Hot refrigerant enters an aluminium condenser through this connection, which joins a copper pipe to an upright round header 32 mm in diameter with a 13 mm hole in its side. Measured from the header's axis, the pipe's flange seats at 25 mm; the 18 mm pipe reaches 7 mm past that face, carries an 18 × 2 mm O-ring, and its 6 mm thick flange has two M5 × 16 screws, 16.5 mm to either side of the pipe's axis and level with it. The header goes through a brazing furnace with its core, the connection must then hold 46 bar at test, and 400 are made a year.

Copper and aluminium are hard to torch braze together, so the joint here is screwed and sealed by an O-ring. The stub itself is brazed to the header. It is milled from 6061, which brazes, ages again after the furnace and then holds a thread.

A saddle of 32.1 mm fits the header. With its back 10 mm from the header's axis, it laps the header by about 7.7 mm beside the 13 mm hole, which reinforces the hole and gives the braze its area.

The pipe goes in 7 mm, and the last 4.2 mm of that are an 18.1 mm guide. Around the mouth a recess of 21.2 mm leaves 1.6 mm for the 2 mm cord, a squeeze of 20%. The ring measures 22 mm over its cord, so the chamfer is 0.5 mm wide and 1 mm deep, which opens the mouth to 22.2 mm. One of half that size would open it to only 21.7 mm, and its edge could nick the ring as the pipe goes in. The chamfer's gentle slope of 27° to the axis leads the ring in. The squeezed ring's middle, about 1.1 mm behind the flange, still lies in the straight part of the recess. At test the pressure, which the ring can pass on as far out as the mouth's edge, pushes the pipe off with 4.6 × π/4 × 22.2² = 1.8 kN, or 0.9 kN a screw. Each screw has 10 mm of thread. The screw holes stand beside the header, where the body is 15 mm thick.

CAD program (build123d, mm):

```python
"""Gas stub."""

from build123d import *

CUT = Mode.SUBTRACT
MOUTH_CHAMFER = 0.5
BRAZE_GAP = 0.1
HEADER_D = 32
STUB_D = 45
STUB_FACE = 25
GAS_STUB = (13, 10)
STUB_PILOT = 7
STUB_SEAL = (1.6, 2.8)
STUB_SCREWS = [(0, -16.5), (0, 16.5)]
DISCHARGE_D = 18


def outline(*points):
    """A closed outline through (x, y) or (x, y, corner radius)."""
    with BuildSketch() as sketch:
        with BuildLine():
            Polyline(*[p[:2] for p in points], close=True)
        make_face()
        for p in points:
            if len(p) > 2:
                fillet(sketch.vertices().sort_by_distance((*p[:2], 0))[0], p[2])
    return sketch.sketch


def prism(sketch, plane, start, end, mode=Mode.ADD):
    extrude(plane.offset(start) * sketch, end - start, dir=plane.z_dir, mode=mode)


def circles(d, spots=((0, 0),), bore=0):
    with BuildSketch() as sketch:
        with Locations(*[s[:2] for s in spots]):
            Circle(d / 2)
            if bore:
                Circle(bore / 2, mode=CUT)
    return sketch.sketch


def holes(d, spots, plane=Plane.XY, start=-5, end=5):
    prism(circles(d, spots), plane, start, end, CUT)


def disc(d, start, end, plane=Plane.XY, bore=0, mode=Mode.ADD):
    prism(circles(d, bore=bore), plane, start, end, mode)


def turned(*profile, plane=Plane.XY, mode=Mode.ADD):
    """Revolves (radius, height) or (radius, height, corner radius) about the plane's normal."""
    revolve(plane.location * (Plane.XZ * outline(*profile)), Axis(plane.origin, plane.z_dir), mode=mode)


def header_stub(d, bore, back):
    """Its saddle is tacked to the header over a pin through both bores, and brazed with the core by the header's cladding.

    The copper pipe's end is piloted in it and sealed by an O-ring; a flange on the pipe is screwed to its face.
    z runs from the header's axis toward the pipe; x runs along the header, and is up in the product.
    """
    end, (across, deep) = STUB_FACE, STUB_SEAL
    seal = d / 2 + across
    with BuildPart() as p:
        disc(STUB_D, back, end, bore=bore)
        disc(d + BRAZE_GAP, end - STUB_PILOT, end, mode=CUT)
        turned((0, end - deep), (seal, end - deep), (seal, end - 2 * MOUTH_CHAMFER), (seal + MOUTH_CHAMFER, end), (0, end), mode=CUT)  # its mouth is wider than the O-ring
        disc(HEADER_D + BRAZE_GAP, -STUB_D, STUB_D, Plane.YZ, mode=CUT)
        holes(5, STUB_SCREWS, start=back, end=end)
    return p.part


result = header_stub(DISCHARGE_D, *GAS_STUB)
```
